- Closes a groove in the top of a ceramic blade, in which an optical fibre of 0.5 mm lies. It must come off for repair.
- Datum: wrist axis; x forward, y left.
- Groove: 2.05 mm wide. Its centre runs at y 29 to x 165, turns 25° outward, and runs on at y 58.5 from x 228. Both bends have a radius of 60.
- A clamp's cushion ends at x 110.5. From x 397 the fibre rises to its optical head and is potted.
- The flat of the blade begins at y 55.3 along the tine; a finger begins at y 62.
- A wafer lies 1.25 mm above the blade and sags by up to 0.66 mm on a lift.
- Wafers up to 80 °C, isopropanol wipes, no shed particles.
- 300 a year.

The little height under a sagging wafer rules out any rigid lid with screws. A strip of adhesive-backed PEEK film, 0.1 mm thick, leaves 1.25 - 0.66 - 0.1 = 0.49 mm on a lift. PEEK stands the heat and the isopropanol, and the strip peels off when the fibre needs attention.

The strip follows the groove's own course, bends included, so it lies flat without creases. At 6 mm wide it has about 2 mm of bond on each side of the groove. Along the tine it runs from y 55.5 to 61.5, which just fits between the blade's edge and the finger.

It starts at x 111, 0.5 mm clear of the clamp cushion, and ends at x 397, where the potting takes over.

The outline is laser-cut with the liner down, so no die is needed. The adhesive is on one face only, which makes the strip handed.

The model, in build123d:

```python
"""Left fibre lid. Its adhesive is on the underside, so each tine has a lid of its own hand."""

from math import radians, tan
from build123d import *

FORK_ANGLE = 25
CLAMP_X = 103
CLAMP_L = 15
FIBRE_ROOT_Y = 29
FIBRE_TIP_Y = 58.5
FIBRE_TURN_X = 165
FIBRE_R = 60
LID_X, LID_W, LID_T = CLAMP_X + CLAMP_L / 2 + 0.5, 6, 0.1  # an adhesive film over the groove, which peels off
BEAM_X = 412
BEAM_W = 2
MAP_HEAD_L = 8
MAP_HEAD_X = BEAM_X + BEAM_W / 2 - MAP_HEAD_L
FIBRE_RISE_L = 8  # from the lid's end the fibre rises to its head, potted in the head's adhesive


def fibre_line(start_x, end_x):
    """The left fibre's course through the blade."""
    turn_x = FIBRE_TURN_X + (FIBRE_TIP_Y - FIBRE_ROOT_Y) / tan(radians(FORK_ANGLE))
    with BuildLine() as course:
        FilletPolyline((start_x, FIBRE_ROOT_Y), (FIBRE_TURN_X, FIBRE_ROOT_Y), (turn_x, FIBRE_TIP_Y), (end_x, FIBRE_TIP_Y), radius=FIBRE_R)
    return course.wire()


def fibre_track(width, start_x, end_x):
    """A band along the left fibre, with square ends."""
    with BuildSketch() as band:
        with BuildLine():
            add(fibre_line(start_x - width, end_x + width))
            offset(amount=width / 2)
        make_face()
        split(bisect_by=Plane.YZ.offset(start_x))
        split(bisect_by=Plane.YZ.offset(end_x), keep=Keep.BOTTOM)
    return band.sketch


with BuildPart() as lid:
    extrude(fibre_track(LID_W, LID_X, MAP_HEAD_X - FIBRE_RISE_L), amount=LID_T, dir=(0, 0, 1))

result = lid.part
```
